Two stays a year, one on each side, steady the top of a robot's sloping tower against its frame. The tower's head with turret and balls weighs 14 kg. At 1.5 g in a bump, each stay sees about 100 N, pull or push.

Coordinates are x outward from the robot's middle, y to the rear and z up from the floor, in mm. The upper end meets the outer face of a tower rail at x 168.4; its hole is at y 241.5, z 552.9. The lower end meets the inner face of a frame tube at x 314.6, with its hole at y 425, z 242.3. Both faces are upright and parallel. Both holes are 4.9, in closed aluminium tubes with 1.6 walls that can be reached from one side only.

Two parallel faces, offset sideways, suggest a strip with a tab at each end. I cut it by laser from 3 mm 5052-H32, 19 wide, and set it twice on the brake at 4 inside radius. Blind rivets in 4.9 holes suit tubes that are open from one side only.

The holes are 361 apart along the faces and the strip steps out by 143, so each bend is about 24°. The tabs run 20 from hole to bend.

The knees lie only 7.4 off the straight line between the rivets. At 100 N that bends the strip with 0.74 N m, or 26 MPa. As a strut hinged at both rivets, 388 apart, it would buckle near 196 N, which leaves a margin of just under two.

The ends are rounded. Because the bends run square across the strip and the holes lie on its middle, one shape serves both sides.

The model, in CadQuery:

```python
"""Stay, drawn about its upper hole at half the sheet's thickness: x runs along the faces toward the lower hole, y outward from the robot's middle, z across the strip."""

import math
import cadquery as cq

SHEET = 3
TUBE = 25.4
STRIP = 19  # width of the strip
BEND_R = 4  # inside radius on the brake
RIVET_HOLE = 4.9
FRAME_X = 343
GAP_X = 140
SIDE_X = FRAME_X - SHEET
RAIL_TOP = 255
SLOPE, LOW_Y, LOW_Z, REAR_N = 43.5, -367, 276, -218
RAIL_X = GAP_X + SHEET  # inner faces of the rails
STAY_S, STAY_FOOT_Y, STAY_TAB = 632, 425, 20


def polar(radius, angle, centre=(0, 0)):
    return centre[0] + radius * math.cos(math.radians(angle)), centre[1] + radius * math.sin(math.radians(angle))


def tower(s, n=0):
    """y and z of a point of the tower."""
    return polar(n, SLOPE + 90, polar(s, SLOPE, (LOW_Y, LOW_Z)))


STAY_HEAD, STAY_FOOT = tower(STAY_S, REAR_N), (STAY_FOOT_Y, RAIL_TOP - TUBE / 2)
STAY_RUN, STAY_SET = math.dist(STAY_HEAD, STAY_FOOT), SIDE_X - TUBE - RAIL_X - TUBE - SHEET


def edge_at(point):
    """Selects the edge across the strip at a corner of the profile."""
    return cq.selectors.NearestToPointSelector((*point, 0))


ends = (-STRIP / 2, 0), (STAY_RUN + STRIP / 2, STAY_SET)

# sharp corners of the two skins at the bends
half = SHEET / 2
miter = half * math.tan(math.atan2(STAY_SET, STAY_RUN - 2 * STAY_TAB) / 2)
upper = [(STAY_TAB - miter, half), (STAY_RUN - STAY_TAB - miter, STAY_SET + half)]
lower = [(STAY_TAB + miter, -half), (STAY_RUN - STAY_TAB + miter, STAY_SET - half)]

profile = [
    (ends[0][0], -half),
    *lower,
    (ends[1][0], STAY_SET - half),
    (ends[1][0], STAY_SET + half),
    *reversed(upper),
    (ends[0][0], half),
]

stay = (
    cq.Workplane("XY")
    .polyline(profile)
    .close()
    .extrude(STRIP / 2, both=True)
    # bends: inside, then outside
    .edges(edge_at(upper[0]) + edge_at(lower[1]))
    .fillet(BEND_R)
    .edges(edge_at(lower[0]) + edge_at(upper[1]))
    .fillet(BEND_R + SHEET)
    # round ends
    .edges("|Y")
    .fillet(STRIP / 2 - 0.5)
    # rivet holes
    .copyWorkplane(cq.Workplane("XZ", origin=(0, -half, 0)))
    .pushPoints([(0, 0), (STAY_RUN, 0)])
    .hole(RIVET_HOLE)
)

result = stay
```
